Beside each rotor of a crop-spraying drone a speed controller handles 2.2 kW and sheds roughly 45 W into the rotor's wash, and this case must house it, cool it and keep out pesticide and hose water. Measured from the rotor axis along the arm (x), outward from the arm's middle (y) and across (z), it closes against a flat face at y = 29 with M3 threads at x = -189 and -104, z = ±27; the 114 x 59 mm board centres on x = -133 with its outer side at y = 45, is notched round those screws beyond z = ±23 (from x = -190 to -184.5 and from -108.5 to -99.5), has M3 holes at (-154, 25), (-115, 25), (-104, -17) and (-160, -25.5) in x and z, and gives off its heat on that side at x = -149 to -113, z = -16 to 19, through a soft pad 1.5 mm thick. Plugs leave over a 60 mm width toward the rotor, where a rubber seal fits round their sockets, and a lamp's wires at the other end, where the lamp is glued on; 240,000 a year.

Heat and water decide this part. A tray open toward the arm can be filled with potting after the board is screwed in, so the case needs no lid. Both end windows reach down to the board, so they must be dammed before the pour, or it runs out and leaves the board bare: the rubber seal, glued in, closes the plugs' window, and tape round the wires closes the lamp's until the potting has set and the lamp is glued on.

I die-cast it in A380, which conducts the heat and gives fins for nothing. The floor is 2 mm thick. Opposite the board's hot area a land stands proud of it and leaves 1.1 mm for the 1.5 mm pad, which is squeezed by about a quarter. Twelve fins outside, 2.6 mm wide at 6 mm pitch and 60 mm long, rise 6.5 mm into the wash.

The four case screws run through bosses inside the tray, so the outline stays at 122 x 66 mm. Four shorter bosses hold the board at y = 45. The end windows, 60 mm for the plugs and 20 mm for the lamp, open to the rim and shut off at 3°, so the die needs no slides. Drilling and tapping finish it.

CAD program (CadQuery, mm):

```python
"""Controller case. A finned tray in which the board is potted; the sockets look out of one end and the light out of the other."""

import math
import cadquery as cq

PITCH = {3: 0.5}  # ISO 261 threads: coarse
DRAFT, SHUT_OFF = 1, 3  # of walls; of edges where a die's halves shut on each other
MOUNT_HALF = 29
ESC_FROM, ESC_TO, ESC_HALF, ESC_FLOOR, ESC_WALL, ESC_FIN_TOP, ESC_FINS = -194, -72, 33, 47.5, 2, 56, 12
ESC_SCREWS = [(x, z) for x in (-189, -104) for z in (-27, 27)]
ESC_BOARD_AT = (-133, 45)
ESC_BOARD_HOLES = [(-21, 25), (18, 25), (29, -17), (-27, -25.5)]
HOT_SPOT = (-149, -113, -16, 19)
PAD_GAP = 1.1


def across(y):
    """A workplane across the y axis, with x and z as its own axes."""
    return cq.Workplane("XZ", origin=(0, y, 0))


def block(width, height, places, start, end, r=0, draft=0):
    """Rectangles drawn from start to end along y, their corners rounded by r, leaning in by the draft."""
    plan = cq.Sketch().push(places).rect(width, height).reset()
    if r:
        plan = plan.vertices().fillet(r).reset()
    return across(start).placeSketch(plan).extrude(start - end, taper=draft)


cast = False

top = ESC_FLOOR + ESC_WALL
length, width = ESC_TO - ESC_FROM, 2 * ESC_HALF
middle = [((ESC_FROM + ESC_TO) / 2, 0)]
inset = ESC_WALL + 0.5

# Tray
body = block(length, width, middle, MOUNT_HALF, top, r=4, draft=DRAFT)
body = body.cut(block(length - 2 * inset, width - 2 * inset, middle, MOUNT_HALF, ESC_FLOOR, r=4 - inset, draft=2))

# Windows for the sockets and the light
for x, opening in ((ESC_TO, 60), (ESC_FROM, 20)):
    body = body.cut(block(12, opening, [(x, 0)], MOUNT_HALF, ESC_BOARD_AT[1], draft=SHUT_OFF))

# Screw posts
posts = [(x, z + math.copysign(0.7, z)) for x, z in ESC_SCREWS]
body = body.union(block(7, 7.5, posts, ESC_FLOOR + 1, MOUNT_HALF, r=2.5, draft=DRAFT))

# Fins
fins = [(-177 + 6 * k, 0) for k in range(ESC_FINS)]
body = body.union(block(2.6, 60, fins, top - 1, ESC_FIN_TOP, r=0.8, draft=2))

# Board bosses, inside and out among the fins
board_holes = [(ESC_BOARD_AT[0] + x, z) for x, z in ESC_BOARD_HOLES]
seat = ESC_BOARD_AT[1]
body = body.union(across(seat).pushPoints(board_holes).circle(7 / 2).extrude(-3.5, taper=-3))
body = body.union(
    across(seat + 3.5).pushPoints(board_holes).circle(7.4 / 2).extrude(-(ESC_FIN_TOP - seat - 4), taper=3)
)

# Pad under the hot spot
x0, x1, z0, z1 = HOT_SPOT
body = body.union(
    block(x1 - x0, z1 - z0, [((x0 + x1) / 2, (z0 + z1) / 2)], ESC_FLOOR + 1, seat + PAD_GAP, r=2, draft=3)
)

if not cast:
    # Screw holes
    body = body.cut(across(top).pushPoints(ESC_SCREWS).circle(3.4 / 2).extrude(22))
    # Blind tapped holes for the board: thread, then core
    body = body.cut(across(seat).pushPoints(board_holes).circle(3 / 2).extrude(-5.5))
    body = body.cut(across(seat).pushPoints(board_holes).circle((3 - PITCH[3]) / 2).extrude(-(5.5 + 3 * PITCH[3])))

result = body
```
